A powered hip pushes the right thigh through an arm that starts beside the leg and ends in front of it. This part is the arm's core; a structural skin 1.5 mm thick is laid on it afterwards. Datum: the hip axis at the driving link's inner face; forward, down and inboard, in mm.

- Upper end: a socket with a 20 mm bore, 47 deep, its mouth facing down at 0 / 148 / 10.5. Two M4 screws cross it from the side, at 106 and 138 down. The skin runs into the socket.
- Lower end: a thigh cuff with flat pads facing forward at 109 / - / 120, and M4 threads at 277 and 342 down. The skin ends at 269 down.
- A small sensor is screwed to the front at 308 down, with two M3 screws 22 apart across.
- Keep clear of a thigh of 80 radius, its axis 23 forward and 120 inboard.
- Load: 63 N forward or back at the cuff.
- One a set, ten sets a year.

The path bends in two planes and changes section all the way, and only ten are needed, so the core is sintered from PA12. The skin carries most of the load. Bare, the 16.7 mm spigot would see 63 x 160 / 457 = 22 MPa in bending and, as the cuff's middle lies 109.5 mm inboard of it, 63 x 109.5 / 914 = 7.5 MPa in twist. Together that is √(22² + 3 x 7.5²) = 26 MPa, more than nylon stands for long.

With its skin the spigot measures 19.7 mm, which leaves 0.15 mm all round for adhesive in the socket. It is 46.5 mm long and drilled 4.5 mm for the two screws. From there the core becomes an ellipse, 27 x 15 mm at its fullest and 18 x 6 mm where it meets the lower end. It turns its flat side to the front as it goes round the thigh.

The lower end is a plate, 38 x 98 x 8 mm, with a flat back for the cuff's pads; the skin covers only its top 17 mm. The M4 heads are sunk by 2 mm. Two 4 mm holes between them take threaded inserts for the sensor.

The part in CadQuery (millimetres):

```python
"""Right strut. The origin is the brief's datum, but x runs forward, y up and z outboard."""

from math import cos, radians, sin
import cadquery as cq

LINK_T = 10
BAR_T = 8
BAR_SCREWS = (106, 138)
SOCKET_D = 30
SOCKET_DEEP = 47
SOCKET_FLAT = 11.5
SOCKET_Z, STRUT_SPIGOT = (LINK_T - BAR_T) / 2 - SOCKET_FLAT, 19.7
STRUT_ROWS = [(0, 148, SOCKET_Z, STRUT_SPIGOT, STRUT_SPIGOT, 0), (5, 161, -11, 26, 19, 2), (16, 176, -13, 30, 18, 6), (32, 191, -18, 30, 17, 12), (50, 206, -26, 28, 16, 22),
              (68, 220, -37, 26, 15, 33), (86, 233, -53, 25, 14, 46), (101, 244, -73, 24, 13, 60), (111, 254, -95, 23, 12, 76), (113, 264, -115, 21, 9, 90)]
LAMINATE = 1.5
CUFF_X, CUFF_Y, CUFF_Z = 23, 308, -120  # the middle of the thigh shell's curve
TANG_X, TANG_T, TANG_W, TANG_SPAN, TANG_SCREWS = 86, 8, 38, (-42, 56), (-34, 31)
SENSOR_PITCH = 22
CLEAR = {2: 2.4, 2.5: 2.9, 3: 3.4, 4: 4.5, 5: 5.5}  # clearance holes


def strut_planes():
    """Square to the right strut at each row: x across its width, y out of its flat side."""
    points = [cq.Vector(x, -y, z) for x, y, z, *_ in STRUT_ROWS]
    planes = []
    for k, row in enumerate(STRUT_ROWS):
        way = (points[min(k + 1, len(points) - 1)] - points[k - 1]).normalized() if k else cq.Vector(0, -1, 0)
        across = cq.Vector(sin(radians(row[5])), 0, cos(radians(row[5]))).cross(way)
        planes.append(cq.Plane(origin=points[k], xDir=across, normal=way))
    return planes


SENSOR_HOLES = [(0, -SENSOR_PITCH / 2), (0, SENSOR_PITCH / 2)]
TANG_SINK = 2


def cuff_plane(x, y=0):
    """Facing forward, that far in front of the cuff's middle and that far up the thigh."""
    return cq.Workplane("YZ", origin=(CUFF_X + x, -CUFF_Y + y, CUFF_Z))


def strut_tang():
    return (
        cuff_plane(TANG_X, sum(TANG_SPAN) / 2)
        .rect(TANG_SPAN[1] - TANG_SPAN[0], TANG_W)
        .extrude(TANG_T)
        .edges("|X")
        .fillet(12)
        .faces(">X")
        .edges()
        .fillet(1.2)
    )


def strut_body(under):
    """The strut, that far under the face of its laminate. It runs out of the socket without a step."""
    planes = strut_planes()
    rings = [cq.Workplane(planes[0]).circle(STRUT_SPIGOT / 2 - under).val()]
    for row, plane in zip(STRUT_ROWS[1:], planes[1:]):
        rings.append(cq.Workplane(plane).ellipse(row[3] / 2 - under, row[4] / 2 - under).val())
    spigot = cq.Workplane(planes[0]).circle(STRUT_SPIGOT / 2 - under).extrude(-(SOCKET_DEEP - 0.5))
    return (
        cq.Workplane(obj=cq.Solid.makeLoft(rings[::-1]))  # from the cuff upward
        .union(strut_tang())
        .union(spigot)
    )


SPIGOT_HOLES = [(0, -y) for y in BAR_SCREWS]


def make_right_strut():  # the core that the laminate is laid on
    screws = cuff_plane(TANG_X + TANG_T - TANG_SINK).pushPoints([(y, 0) for y in TANG_SCREWS])
    shanks = screws.circle(CLEAR[4] / 2).extrude(-TANG_T)
    heads = (
        cuff_plane(TANG_X + TANG_T - TANG_SINK)
        .pushPoints([(y, 0) for y in TANG_SCREWS])
        .circle(4.2)
        .extrude(TANG_T)
    )
    sensors = cuff_plane(TANG_X).pushPoints(SENSOR_HOLES).circle(2).extrude(TANG_T)
    spigot_holes = (
        cq.Workplane("XY", origin=(0, 0, SOCKET_Z))
        .pushPoints(SPIGOT_HOLES)
        .circle(CLEAR[4] / 2)
        .extrude(SOCKET_D / 2, both=True)
    )
    return strut_body(LAMINATE).cut(shanks).cut(heads).cut(sensors).cut(spigot_holes)


result = make_right_strut()
```
